- Holds a zeroing gauge out over a rotary reducer, so that its pin can find a notch in the part beyond.
- Datum: middle of the mounting flat, x toward the notch, z away from the flat.
- Mounting flat: two M6 threads at x = 0, y = ±8 mm.
- Gauge: threaded M12, axis at x = 71 mm, standing along z. Its shoulder must sit 18 mm above the notch, which lies at z = −6 mm.
- Reducer: may come within 1 mm under the flat's level between the two.
- Wrist fork: on one of the two brackets it turns past the outer end, at x = 84 mm and at the bracket's own height.
- Push: under 10 N from the gauge. Movement must stay within a few thousandths of a millimetre.
- Robot wrist: spatter, splashes, quick motion.
- Two per robot, 3,000 a year.

The notch's depth fixes the height: 18 mm above −6 mm puts the gauge's shoulder at z = 12 mm. A flat plate 12 mm thick gives exactly that, needs no bend and stays clear of the reducer below.

It is cut by laser from S355. A 12 mm plate holds a full diameter of M12 thread, and it is stiff. At the outer end's 22 mm width, 10 N bends it by 10 × 71³/(3 × 210,000 × 3,168) = 0.002 mm.

The foot is 29 mm wide for two screws side by side, and the arm narrows to 22 mm round the gauge. The screw holes are 6.1 mm, only 0.1 mm over the M6 screws, but the screws stand just 16 mm apart. The bracket can twist by that play, which moves the gauge 71 × 0.1/16 = 0.44 mm to either side, a quarter of a degree on the notch's 100 mm radius. So the holes do not bring the bracket back to its place: the axis's zero is calibrated with the bracket screwed tight, and again each time it has been off. Holes and thread are made in one jig, so that the gauge's pin meets the notch.

The model, in build123d:

```python
"""Gauge bracket."""

import math
from collections import namedtuple
from build123d import *

LEAD = 0.8  # lead-in of seats
PITCH = {3: 0.5, 4: 0.7, 5: 0.8, 6: 1, 8: 1.25, 10: 1.5, 12: 1.75, 16: 2, 20: 2.5, 24: 3}
FINE_PITCH = 1.5
WAYS = {"+X": Vector(1, 0, 0), "-X": Vector(-1, 0, 0), "+Y": Vector(0, 1, 0), "-Y": Vector(0, -1, 0), "+Z": Vector(0, 0, 1), "-Z": Vector(0, 0, -1)}
Seat = namedtuple("Seat", "name way floor d height cored mouth", defaults=[0, None])  # mouth: height of a fit's lead-in
Flat = namedtuple("Flat", "name way floor length width height")
Holes = namedtuple("Holes", "name way points d depth kind sink through fine", defaults=["drill", None, False, False])  # sink: counterbore (d, height)
Groove = namedtuple("Groove", "name way floor d width height")
Round = namedtuple("Round", "start outside inside lead", defaults=[(), 0.5])  # steps as (diameter, up to z)
FLAT_CORNER = 11


def facing(way, origin=(0, 0, 0)):
    """The plane at origin that looks that way."""
    return Plane(origin, x_dir=(0, 1, 0) if "X" in way else (1, 0, 0), z_dir=WAYS[way])


def stand(way, origin=(0, 0, 0), turn=0):
    """Places a piece's z axis that way."""
    return facing(way, origin).location * Rot(0, 0, turn)


def outline(corners):
    """A sketch from corners (u, v) or (u, v, radius)."""
    if sum(a[0] * b[1] - a[1] * b[0] for a, b in zip(corners, [*corners[1:], corners[0]])) < 0:
        corners = corners[::-1]
    with BuildSketch() as sketch:
        Polygon(*[c[:2] for c in corners], align=None)
        for c in corners:
            if len(c) > 2:
                fillet(sketch.vertices().sort_by_distance((*c[:2], 0))[0], c[2])
    return sketch.sketch


def prism(axis, corners, start, end):
    """An outline drawn in (y, z), (x, z) or (x, y), extruded along X, Y or Z."""
    plane = {"X": Plane.YZ.offset(start), "Y": Plane.XZ.offset(-end), "Z": Plane.XY.offset(start)}[axis]
    with BuildPart() as part:
        extrude(plane * outline(corners), end - start, dir=plane.z_dir)
    return part.part


def revolved(corners):
    """An outline drawn in (r, z), revolved about Z."""
    with BuildPart() as part:
        revolve(Plane.XZ * outline(corners), Axis.Z)
    return part.part


def contour(start, steps, lead, inside=False):
    """The (r, z) line of a stepped shaft or bore, with every standing edge chamfered."""
    side, line = -1 if inside else 1, []
    for k, (d, end) in enumerate(steps):
        rise = [side * (d - steps[n][0]) / 2 if 0 <= n < len(steps) else lead for n in (k - 1, k + 1)]
        first, last = (min(lead, r) if r > 0.2 else 0 for r in rise)
        line += [(d / 2 - side * first, start), (d / 2, start + first)] if first else [(d / 2, start)]
        line += [(d / 2, end - last), (d / 2 - side * last, end)] if last else [(d / 2, end)]
        start = end
    return [p for p, before in zip(line, [None, *line]) if before is None or math.dist(p, before) > 1e-6]


def turned(shape):
    """A stepped round piece about Z."""
    bore = contour(shape.start, shape.inside, shape.lead, True) if shape.inside else [(0, shape.start), (0, shape.outside[-1][1])]
    return revolved(contour(shape.start, shape.outside, shape.lead) + bore[::-1])


def sleeve(bore, d, start, end, lead=0):
    return turned(Round(start, [(d, end)], [(bore, end)], lead))


def pitch_of(holes):
    return FINE_PITCH if holes.fine else PITCH[holes.d]


def cutters(features):
    """The solids that machined features take away."""
    solids = []
    for f in features:
        if isinstance(f, Seat):
            r = f.d / 2
            rim = [(r, f.mouth - LEAD), (r + LEAD, f.mouth), (r, f.mouth + LEAD)] if f.mouth else []
            top = max(f.height, f.mouth + 2 * LEAD) if f.mouth else f.height
            solids.append(stand(f.way, f.floor) * revolved([(0, 0), (r, 0), *rim, (r, top), (0, top)]))
        elif isinstance(f, Groove):
            solids.append(stand(f.way, f.floor) * sleeve(f.d - 2 * f.width, f.d, 0, f.height))
        elif isinstance(f, Flat):
            corners = [(u * f.length / 2, v * f.width / 2, FLAT_CORNER) for u, v in ((1, 1), (-1, 1), (-1, -1), (1, -1))]
            solids.append(stand(f.way, f.floor) * prism("Z", corners, 0, f.height))
        else:
            r, (sink, above) = f.d / 2, f.sink or (f.d, 0)
            wall = [(r, -f.depth), (0, -f.depth)]
            if f.kind == "tap" and not f.through:
                core, end = (f.d - pitch_of(f)) / 2, -f.depth - 3 * pitch_of(f)
                wall = [(r, -f.depth), (core, -f.depth), (core, end), (0, end)]
            mouth = [(0, above), (sink / 2, above), (sink / 2, 0), (r, 0)] if sink > f.d else [(0, above), (r, above)]
            hole = revolved(mouth + wall)
            solids += [stand(f.way, p) * hole for p in f.points]
    return solids


GAUGE_EAR = 12
BRACKET_REACH = 71
BRACKET_SCREWS = (-8, 8)


def gauge_hole(way, at, depth=GAUGE_EAR, sink=None):
    return Holes("gauge", way, [at], 12, depth, "tap", sink, True)


BRACKET_CUTS = [gauge_hole("+Z", (BRACKET_REACH, 0, GAUGE_EAR)), Holes("screws", "+Z", [(0, y, GAUGE_EAR) for y in BRACKET_SCREWS], 6.1, GAUGE_EAR)]


def gauge_bracket_blank():
    return prism("Z", [(-10, -14.5, 3), (20, -14.5, 30), (BRACKET_REACH + 11, -11, 9), (BRACKET_REACH + 11, 11, 9), (20, 14.5, 30), (-10, 14.5, 3)], 0, GAUGE_EAR)


blank = gauge_bracket_blank()
features = BRACKET_CUTS

with BuildPart() as part:
    add(blank, clean=False)
    for holes in (False, True):
        if solids := cutters([f for f in features if isinstance(f, Holes) == holes]):
            add(solids, clean=False, mode=Mode.SUBTRACT)

result = part.part
```
